A robot's tilting head is located by a reducer in one arm of a fork. The other arm needs a fixed pivot that supports the head and lets two leads, 5 and 3.5 mm thick, through its middle. Distances are from the fork's centre, outwards.

- The head carries a ball bearing, 45 mm bore, at 32 to 39 mm. A step in the head at 32 mm stops it inwards. Its inner ring is about 49 mm across.
- The arm has a 48 mm bore from 41 to 48 mm, and four M4 threads on a 57 mm circle in its outer face.
- Leads lie coiled from 54 mm outwards, in a recess 69 mm across.
- The head is in place first, so the pivot goes in from outside.
- The head grows when warm, and may then loosen its grip on the bearing, which must stay put.
- Worst side load: 98 N m over 80 mm, or 1.2 kN.
- A push-in bush for a 40 mm bore lines the outer end.
- 500 a year.

Three diameters on one axis make this a turned part. C45 steel lets the wall be thin: with a 40 mm bore for the leads, only 2.5 mm remains under the bearing. The load sits about 5.5 mm from the arm, so the stress is just 1,200 x 5.5 / 3,360 mm³ = 2 MPa.

The journal is ground to 44.99 mm. That small play lets the bearing slide along it, so the reducer alone locates the head and its growth strains nothing.

Next comes a 47.96 mm pilot for the arm's bore. Its shoulder stands 0.5 mm from the inner ring. If the warm head lets go of the bearing, it can wander no further than that.

A 3 mm flange, 66 mm across, has four 4.5 mm holes and ends at 51 mm. Low button heads then stay under the coiled leads. The whole piece is 19 mm long.

CAD program (CadQuery, mm):

```python
"""J5 trunnion."""

import cadquery as cq

PLAY = 0.04
JOURNAL_PLAY = 0.01
CLEARANCE = 4.5  # M4
EDGE = 0.5

FORK_FLOOR = 48
J5_BEARING, J5_BEARING_AT, TRUNNION_PILOT, TRUNNION_FLANGE, TRUNNION_CIRCLE, COIL_ROOM = (45, 58, 7), 32, 48, 3, 57, 68
J5_BEARING_FLOAT = 0.5  # from the inner ring to the trunnion's shoulder, which keeps the bearing in a warm head
TRUNNION_SHOULDER, TRUNNION_END = J5_BEARING_AT + J5_BEARING[2] + J5_BEARING_FLOAT, FORK_FLOOR + TRUNNION_FLANGE
TRUNNION_BORE = 40

journal = (
    cq.Workplane("XY", origin=(0, 0, J5_BEARING_AT))
    .circle((J5_BEARING[0] - JOURNAL_PLAY) / 2)
    .extrude(TRUNNION_SHOULDER - J5_BEARING_AT)
    .faces("<Z").edges().chamfer(EDGE)
)
pilot = (
    cq.Workplane("XY", origin=(0, 0, TRUNNION_SHOULDER))
    .circle((TRUNNION_PILOT - PLAY) / 2)
    .extrude(FORK_FLOOR - TRUNNION_SHOULDER)
    .faces("<Z").edges().chamfer(EDGE)
)
flange = (
    cq.Workplane("XY", origin=(0, 0, FORK_FLOOR))
    .circle((COIL_ROOM - 2) / 2)
    .extrude(TRUNNION_FLANGE)
    .edges("%CIRCLE").chamfer(EDGE)
)

# bore, chamfered at both ends
piece = (
    journal.union(pilot).union(flange)
    .faces(">Z").workplane(origin=(0, 0, TRUNNION_END))
    .hole(TRUNNION_BORE)
    .edges("%CIRCLE").edges(cq.selectors.RadiusNthSelector(0)).chamfer(EDGE)
)

# fork screws
result = (
    piece.faces(">Z").workplane(origin=(0, 0, TRUNNION_END))
    .polarArray(TRUNNION_CIRCLE / 2, 45, 360, 4)
    .hole(CLEARANCE)
)
```
